A vehicle's drive wheel steers under a fixed toothed ring. One piece under that ring must trip two limit switches and act as the hard stop. Radii are from the steering axis, depths from the ring's flat underside.

- The ring is steel, 25 mm thick, and flat from radius 76 to 97 mm, where its teeth begin.
- A bracket turns with the wheel, 11 to 19 mm down, from radius 86.5 mm outward. Its flanks lie 27° each side of its centreline.
- Two inductive switches sit on the bracket, 22° each side of the centreline, at radius 94 mm. Their faces are 6 mm down and sense steel within 2 mm.
- Straight ahead, the piece lies opposite the bracket. The switches should trip near 142° of steering either way, and the bracket should be stopped at 150°.
- The stop takes 400 N m.
- A flange of radius 85 mm turns 2 mm below the ring.
- 600 a year.

The two jobs need two depths. A 5 mm thick arc passes 1 mm above the switch faces, inside their 2 mm range. It spans 15° each side, so its end reaches a switch at 180 − 22 − 15 = 143°, and the sensing head's own width brings that to about 142°.

In the middle a lug 10 mm wide goes 9 mm further down, to 14 mm, and overlaps the bracket's flank by 3 mm. Half the lug is about 3° of arc, so contact comes at 180 − 27 − 3 = 150°. The inner edge at radius 86.5 mm clears the turning flange by 1.5 mm.

The blow is 400 N m / 0.0865 m = 4.6 kN. Two holes for 5 mm spring pins take it in shear. The two M5 threads hold the piece up and keep it from tipping: the blow lands about 12.5 mm below the ring, which makes 4.6 kN × 12.5 mm = 58 N m. The arc is too thin to lever on its far end, so the piece levers near the lug's far flank. The screw on the struck side, 14.5 mm from there, is pulled with up to 58 N m / 14.5 mm = 4 kN; an M5 of class 8.8 bears 8 kN. The lug's flank touches the bracket first at its inner end, so that edge may flatten under hard blows. It is milled from bar in one piece, so the lug has no joint.

The model, in CadQuery:

```python
"""Striker. The limit switches see its ends; the lug is the hard stop. It is drawn lug upward."""

import math
import cadquery as cq

LEAD_IN = 1
STRIKER_HALF = 15
STRIKER_IN = 86.5
STRIKER_OUT = 100
STRIKER_T = 5
STRIKER_SCREW_R = 91
STRIKER_SCREW_HALF = 6
LUG_W = 10
LUG_H = 9
STRIKER_PIN, STRIKER_PIN_R, STRIKER_PIN_HALF = (5, 12), 92, 11.5  # two take the hard stop's 4.6 kN; each shears at 8.8 kN


def polar(r, angle):
    return (r * math.cos(math.radians(angle)), r * math.sin(math.radians(angle)))


def ring_of(r, angles):
    return [polar(r, a) for a in angles]


def sector(r_in, r_out, half, height):
    return (
        cq.Workplane("XY")
        .moveTo(*polar(r_out, -half))
        .threePointArc((r_out, 0), polar(r_out, half))
        .lineTo(*polar(r_in, half))
        .threePointArc((r_in, 0), polar(r_in, -half))
        .close()
        .extrude(height)
        .edges("|Z")
        .fillet(LEAD_IN)
    )


beside_lug = (
    cq.Workplane("XY", origin=(STRIKER_IN, 0, STRIKER_T))
    .pushPoints([(0, side * (LUG_W + STRIKER_OUT) / 2) for side in (-1, 1)])
    .rect(STRIKER_OUT, STRIKER_OUT)
    .extrude(LUG_H)
)

striker = (
    sector(STRIKER_IN, STRIKER_OUT, STRIKER_HALF, STRIKER_T + LUG_H)
    .cut(beside_lug)
    .faces("<Z")
    .workplane(origin=(0, 0, 0))
    .pushPoints(ring_of(STRIKER_SCREW_R, (-STRIKER_SCREW_HALF, STRIKER_SCREW_HALF)))
    .hole(5)
    .faces("<Z")
    .workplane(origin=(0, 0, 0))
    .pushPoints(ring_of(STRIKER_PIN_R, (-STRIKER_PIN_HALF, STRIKER_PIN_HALF)))
    .cskHole(STRIKER_PIN[0], STRIKER_PIN[0] + 2 * 0.3, 90)
)

result = striker
```
